The turning column of an aircraft nose leg hangs in its fitting by one ring, which also sets the column's end play to 0.4 mm, within 0.1 mm. The column has a 68 × 1.5 mm thread with a keyway 5.2 mm wide, its floor 32 mm from the axis. The ring faces a bronze bush flange 82 mm across. Measured up from that flange, the keyway starts at 9.4 mm, the column ends at 27 mm and a roof lies at 29 mm, all within a bore of 80 mm, whose housing is put on after the ring is set and locked. Only the hanging weight of lower leg and wheel loads it, since ground loads push the other way. It must not work loose. We build 40 legs a year.

End play is set by running the nut down and backing it off, so the lock has to catch it at fine steps. Twelve radial M5 holes round the nut give 1.5 / 12 = 0.125 mm per step, and the setting is never more than about 0.06 mm out. An M5 × 6 set screw in whichever hole lies over the keyway stops the nut from turning, and the spanner uses any other hole.

The holes lie 6 mm below the upper face of a 20 mm nut, which puts them above the keyway's lower end. With 78 mm outside, the wall is 5 mm: the screw reaches the keyway's floor and still ends 1 mm below the surface. There is 1 mm of room to the bore around. The screw goes in with thread lock: if it came loose, it could back out 2 mm before it met the bore, and the keyway is only 2 mm deep.

It is turned from 42CrMo4, hardened and zinc plated.

The model, in CadQuery:

```python
"""Cap nut. z = 0 is its upper face, and Z runs down toward the bush flange. It is run down and backed off to the end play; the lock screw takes the hole that then lies over the keyway, the spanner any other."""

import cadquery as cq

EDGE = 0.5
SLEEVE_THREAD = 68
NUT_D = 78
NUT_L = 20
NUT_LOCK = 6
NUT_HOLES = 12
NUT_SCREW = (5, 6)


def washer(outside, bore, thickness):
    return cq.Workplane("XY").circle(outside / 2).circle(bore / 2).extrude(thickness)


def cross_hole(z, d, length, angle=0):
    """A hole square to Z, right through a width."""
    return (
        cq.Workplane("YZ", origin=(0, 0, z))
        .circle(d / 2)
        .extrude(length / 2, both=True)
        .rotate((0, 0, 0), (0, 0, 1), angle)
    )


p = washer(NUT_D, SLEEVE_THREAD, NUT_L).faces("<Z or >Z").edges().chamfer(EDGE)
for k in range(NUT_HOLES // 2):
    p = p.cut(cross_hole(NUT_LOCK, NUT_SCREW[0], NUT_D, angle=k * 360 / NUT_HOLES))

result = p
```
